- Needed: 4,000 a year, to join a round brace tube to the underside of a drone's motor mount.
- Datum: the motor's axis, at the height of the tube's axis; x runs along the tube.
- Tube: carbon, 16 mm outside and 14 inside, starting at x = 39.5.
- Mount: a flat face 4 mm above the datum, with two M4 screws from below at (-21.1, 2.4) and (21.1, -2.4). At half of the corners this pattern is mirrored; one part should serve both.
- The mount's wall, out to 37 mm from the axis, has a notch at least 17 mm wide, open below.
- Load: at worst the motor's whole reaction torque, 2.6 N m about the vertical.
- Outdoors, with vibration.

Both screws lie under one motor, 42.4 mm apart, so a tongue that reaches past the motor's axis can hold torque as a couple: 2.6 N m / 42.4 mm = 61 N at each screw.

I turn the part from 16 mm bar of 6061-T6, the tube's own diameter, and mill the tongue. The tongue is 8 mm thick and centred on the axis. Both faces are alike, so turning the part over gives the mirrored pattern.

From the tube to the nearer screw the tongue keeps the bar's full width. Toward the far screw it tapers to a web 5 mm wide, which ends in a 9 mm boss. At the web's root the stress is 61 N x 30 mm / 33 mm³ = 55 MPa, well below yield.

A 2 mm collar outside the mount's wall stops the tube. The spigot is 13.9 mm across and 16 long, which leaves room for glue, and is bored to 11.5 mm to save mass.

The model, in CadQuery:

```python
"""Brace end. Shares two of a motor's screws. Its origin is on the motor's axis and its spigot points along +X; turned over, it serves the other hand."""

import math
import cadquery as cq

MOTOR_X, MOTOR_Y = 315, 250
ARM_ANGLE = math.degrees(math.atan2(MOTOR_Y, MOTOR_X))
M4_CLEAR = 4.2
MOTOR_PATTERN = 30  # four M4 on 30 x 30
ARM_PAD_D = 72
BRACE_D, BRACE_WALL = 16, 1
TONGUE_T, TONGUE_WEB, TONGUE_BOSS, TONGUE_ROOT, TONGUE_R, TONGUE_BLEND = 8, 5, 9, 9, 1, 3.5  # a brace's end lies under the motor pad
BRACE_COLLAR, BRACE_SPIGOT, BRACE_BORE, BRACE_PLAY = (ARM_PAD_D / 2 + 1.5, 2), 16, 11.5, 0.1  # its collar's place and length; its hollow spigot is bonded in the tube
LEAD_IN = 0.3
BRACE_REACH, BRACE_SKEW = MOTOR_PATTERN / math.sqrt(2), ARM_ANGLE - 45
BRACE_HOLES = [(k * BRACE_REACH * math.cos(math.radians(BRACE_SKEW)), k * BRACE_REACH * math.sin(math.radians(BRACE_SKEW))) for k in (-1, 1)]


def tongue_outline():
    """Wider than the bar from the spigot to the inner screw, then tapered to a web that runs out to the boss of the outer screw."""
    wide, far, slope = BRACE_D / 2 + 0.5, sum(BRACE_COLLAR) + BRACE_SPIGOT + 1, math.tan(math.radians(BRACE_SKEW))
    (x0, y0), (x1, _) = BRACE_HOLES
    half = [(x0, y0, TONGUE_WEB / 2), (TONGUE_ROOT, TONGUE_ROOT * slope, TONGUE_WEB / 2), (x1, 0, wide), (far, 0, wide)]
    base = cq.Workplane("XY", origin=(0, 0, -BRACE_D))
    boss = base.center(x0, y0).circle(TONGUE_BOSS / 2).extrude(2 * BRACE_D)
    return (
        base.polyline([(x, y - w) for x, y, w in half] + [(x, y + w) for x, y, w in half[::-1]])
        .close()
        .extrude(2 * BRACE_D)
        .union(boss)
        .edges("|Z")
        .edges(cq.selectors.BoxSelector((x0, -BRACE_D, -BRACE_D), (x1 - 1, BRACE_D, BRACE_D)))
        .fillet(TONGUE_BLEND)
    )


(collar, length), rim, spigot, c = BRACE_COLLAR, BRACE_D / 2, (BRACE_D - 2 * BRACE_WALL - BRACE_PLAY) / 2, LEAD_IN
seat, tip = collar + length, collar + length + BRACE_SPIGOT

end = (
    cq.Workplane("XY")
    .polyline([(-collar, 0), (seat, 0), (seat, BRACE_BORE / 2), (tip, BRACE_BORE / 2), (tip, spigot - c), (tip - c, spigot), (seat, spigot), (seat, rim), (-collar, rim)])
    .close()
    .revolve(360, (0, 0, 0), (1, 0, 0))
)
for side in (-1, 1):
    flat = (
        cq.Workplane("XY")
        .box(2 * collar, 2 * BRACE_D, BRACE_D)
        .edges("|Y")
        .fillet(TONGUE_R)
        .translate((0, 0, side * (TONGUE_T + BRACE_D) / 2))
    )
    end = end.cut(flat)

result = (
    end.intersect(tongue_outline())
    .copyWorkplane(cq.Workplane("XY", origin=(0, 0, TONGUE_T / 2)))
    .pushPoints(BRACE_HOLES)
    .hole(M4_CLEAR)
)
```
